- Spreads the load of a welding robot's pedestal column into the floor plate under it.
- Datum: the column's axis; x forward, y sideways.
- Below: a floor plate 610 (x) × 660 (y), 9.53 mm thick. Nothing may overhang it.
- Above, standing on it: a 219 mm steel pipe with an 8 mm wall, and eight upright steel gussets 9.53 mm thick. They stand in pairs centred 55 mm either side of each axis, and reach 301 mm out in x and 326 mm in y.
- Anchor holes in the floor plate at x ±197, y ±293, with 24 mm washers, and spare 18 mm holes at ±272, ±218. All must stay open from above.
- Overturning moment: up to about 2.7 kN m, from any side.
- Indoors, on concrete.
- 300 a year.

The plate has to lie under every gusset and still leave the corners of the floor plate free for the anchors. That makes it an octagon. It keeps the full 610 × 660 mm across, but each outer flat is only 194 mm long, and long slopes join them. A gusset pair is 120 mm wide over its outer faces, so 37 mm of plate remains on each side for the weld. The gusset toes end 4 mm inside the edge. The slope passes about 50 mm from each anchor's centre, well clear of a 12 mm washer radius.

I cut it by laser from S235, which welds readily to the other pieces. It is 9.53 mm thick, so the same sheet serves floor plate, foot plate and gussets. There is a 120 mm hole in the middle. Nothing needs bending, drilling or machining.

The part in FreeCAD (millimetres):

```python
"""Foot plate."""

import FreeCAD as App
import Part
from FreeCAD import Vector

length = 610
width = 660
plate = 9.53
foot_flat = 97
vent = 120

quarter = [(length / 2, foot_flat), (foot_flat, width / 2)]
half = quarter + [(-x, y) for x, y in quarter[::-1]]
octagon = half + [(-x, -y) for x, y in half]

outline = Part.makePolygon([Vector(x, y, 0) for x, y in octagon + octagon[:1]])
sheet = Part.Face(outline).extrude(Vector(0, 0, plate))

result = sheet.cut(Part.makeCylinder(vent / 2, plate + 2, Vector(0, 0, -1)))
Part.show(result)
```
